- Centres a gripper on a robot's tool flange, so that a gripper can be changed without setting it up again.
- Datum: the joint face between flange and gripper plate.
- Flange side: a recess 80 mm across and 6 deep. Inside it, screw heads on a 64 mm circle end 6.5 mm above the joint face.
- Gripper side: an aluminium plate, 10 mm thick, with a 70 mm bore.
- The ring stays with the gripper when that comes off.
- It only locates; six M10 screws and a dowel carry the load.
- 150 a year.

The ring has two fits: tight in the plate so that it stays with the gripper, and free in the flange so that the gripper comes off by hand. The lower part is 70.06 mm, a press fit in the 70 bore. The collar is 79.96 mm, which leaves 0.04 in the recess.

The step between them rests on the plate and sets the depth. The collar stands 5 mm proud, so it can't touch the bottom of the 6 mm recess and hold the joint open, and it clears the screw heads by 1.5 mm. The pressed part is 8 mm long and stays 2 mm inside the plate's far side.

It is turned from aluminium tube, as it carries no load and the plate is aluminium too. The bore is 60 mm. Chamfers of 0.5 mm lead both ends in.

The part in CadQuery (millimetres):

```python
"""Centring ring. Pressed into the gripper plate; its collar enters the tool flange."""

import cadquery as cq

FLANGE_RECESS = 80
FLANGE_RECESS_T = 6

seat, collar = FLANGE_RECESS - 10 + 0.06, FLANGE_RECESS - 0.04

result = (
    cq.Workplane("XY")
    .circle(collar / 2)
    .extrude(FLANGE_RECESS_T - 1)
    .faces(">Z")
    .edges()
    .chamfer(0.5)
    .faces("<Z")
    .workplane()
    .circle(seat / 2)
    .extrude(8)
    .faces("<Z")
    .edges()
    .chamfer(0.5)
    .faces("<Z")
    .workplane()
    .hole(FLANGE_RECESS - 20)
)
```
